Under a cleaning robot, four gearmotors drive brushes that staff pull off by hand, without tools. This part joins shaft and brush.

- Datum: the shaft's 20 mm shoulder, facing down.
- Shaft: 14 mm, 19.5 mm long below the shoulder, with a 5 × 5 × 16 mm parallel key and an M6 thread in its end.
- Brush: its plate carries a steel ring, 28 mm bore, 60 mm outside, 2 mm thick. Three holes of 10.6 mm on a 45 mm circle go through ring and plate.
- Heaviest brush: 1.2 kg. It hangs freely when raised.
- Torque: up to 24 N m at a stall.
- Always wet with detergent.
- 8,000 a year.

The hub must drive the brush firmly yet let go of it downward, so two things share the work. Three M6 socket screws in the flange drive the brush: their 10 mm heads enter its 10.6 mm holes. Three 10 × 6 mm magnets between them hold the steel ring up.

At 24 N m each screw head pushes with 24 / (3 × 0.0225) = 356 N, which is little for M6.

The material is 303 stainless steel: it stands the detergent, turns well, and hardly draws the magnets' field away from the ring.

The flange is 60 mm across, like the ring, and 6 mm thick, so the magnets end flush. Below it a 27.8 mm boss centres the ring's 28 mm bore.

The hub is 20 mm long, half a millimetre more than the shaft below its shoulder. The centre screw's washer therefore clamps the hub and not the shaft's end. The keyway is broached right through. At a stall the key presses on it with about 156 MPa.

The model, in build123d:

```python
"""Brush hub. z = 0 lies on the shaft's shoulder; magnets hold the brush under the flange, and the heads of three screws drive it."""

import math
from build123d import *

CUT = Mode.SUBTRACT
SHAFT_D = 14
KEY_W = 5
HUB_PCD, HUB_FLANGE, HUB_L, HUB_MAGNET_HOLE = 45, 6, 20, 10.1


def level(z):
    return Plane.XY.offset(z)


def tan(degrees):
    return math.tan(math.radians(degrees))


def oblong(u0, v0, u1, v1, radius=0):
    return [(u0, v0, radius), (u1, v0, radius), (u1, v1, radius), (u0, v1, radius)]


def outline(corners, inset=0):
    """A face through corners (u, v) or (u, v, radius), with every side moved inward by inset."""
    if sum(a[0] * b[1] - b[0] * a[1] for a, b in zip(corners, corners[1:] + corners[:1])) < 0:
        corners = corners[::-1]
    points, turns = [Vector(c[0], c[1]) for c in corners], []
    for k, point in enumerate(points):
        a, b = (point - points[k - 1]).normalized(), (points[(k + 1) % len(points)] - point).normalized()
        left_a, left_b = Vector(-a.Y, a.X), Vector(-b.Y, b.X)
        point += (left_a + left_b) * (inset / (1 + a.dot(b)))
        turn = math.atan2(a.cross(b).Z, a.dot(b))
        if len(corners[k]) < 3 or not corners[k][2]:
            turns.append([point])
            continue
        radius = math.copysign(max(corners[k][2] - math.copysign(1, turn) * inset, 0.5), turn)
        reach = radius * math.tan(turn / 2)
        centre = point - a * reach + left_a * radius
        turns.append([point - a * reach, centre + (point - centre).normalized() * abs(radius), point + b * reach])
    edges = []
    for turn, following in zip(turns, turns[1:] + turns[:1]):
        if len(turn) == 3:
            edges.append(Edge.make_three_point_arc(*turn))
        edges.append(Edge.make_line(turn[-1], following[0]))
    return Face(Wire(edges))


def ring(plane, corners, inset=0):
    return plane * outline(corners, inset).outer_wire()


def prism(plane, corners, length, inset=0, draft=0):
    """The outline drawn out along the plane's normal (against it, if length is negative); it narrows by draft degrees."""
    if not draft:
        return Solid.extrude(plane * outline(corners, inset), plane.z_dir * length)
    return Solid.make_loft([ring(plane, corners, inset), ring(plane.offset(length), corners, inset + abs(length) * tan(draft))], ruled=True)


def peg(point, way, diameter, length, draft=0):
    """A cylinder from point along way; it widens by draft degrees."""
    plane = Plane(origin=point, z_dir=way)
    if not draft:
        return Solid.make_cylinder(diameter / 2, length, plane)
    return Solid.make_cone(diameter / 2, diameter / 2 + length * tan(draft), length, plane)


def holes(plane, diameter, points, depth):
    """Holes into the piece that is being built, from the plane against its normal."""
    add([peg(plane.from_local_coords(p), -plane.z_dir, diameter, depth) for p in points], mode=CUT)


def bolt_circle(diameter, count, start=45):
    return [(diameter / 2 * math.cos(a), diameter / 2 * math.sin(a)) for a in (math.radians(start + 360 * k / count) for k in range(count))]


def turned(corners):
    """Revolves corners (r, z) about z into the piece that is being built."""
    revolve(Plane.XZ * outline(corners), Axis.Z)


def slab(plane, corners, thickness, mode=Mode.ADD):
    add(prism(plane, corners, thickness), mode=mode)


KEYWAY_TO = SHAFT_D / 2 + 2.3  # DIN 6885


def keyway(z0, z1):
    slab(level(z0), oblong(0, -KEY_W / 2, KEYWAY_TO, KEY_W / 2), z1 - z0, CUT)


HUB_D, HUB_LUGS, HUB_MAGNETS = (27.8, 60), bolt_circle(HUB_PCD, 3, 60), bolt_circle(HUB_PCD, 3, 0)

boss, flange = (d / 2 for d in HUB_D)
with BuildPart() as hub:
    turned([(SHAFT_D / 2, 0), (flange - 0.5, 0), (flange, -0.5), (flange, 0.5 - HUB_FLANGE), (flange - 0.5, -HUB_FLANGE), (boss, -HUB_FLANGE), (boss, 1 - HUB_L), (boss - 1, -HUB_L), (SHAFT_D / 2, -HUB_L)])
    keyway(-HUB_L, 0)
    holes(Plane.XY, 6, HUB_LUGS, HUB_FLANGE)
    holes(Plane.XY, HUB_MAGNET_HOLE, HUB_MAGNETS, HUB_FLANGE)

result = hub.part
```
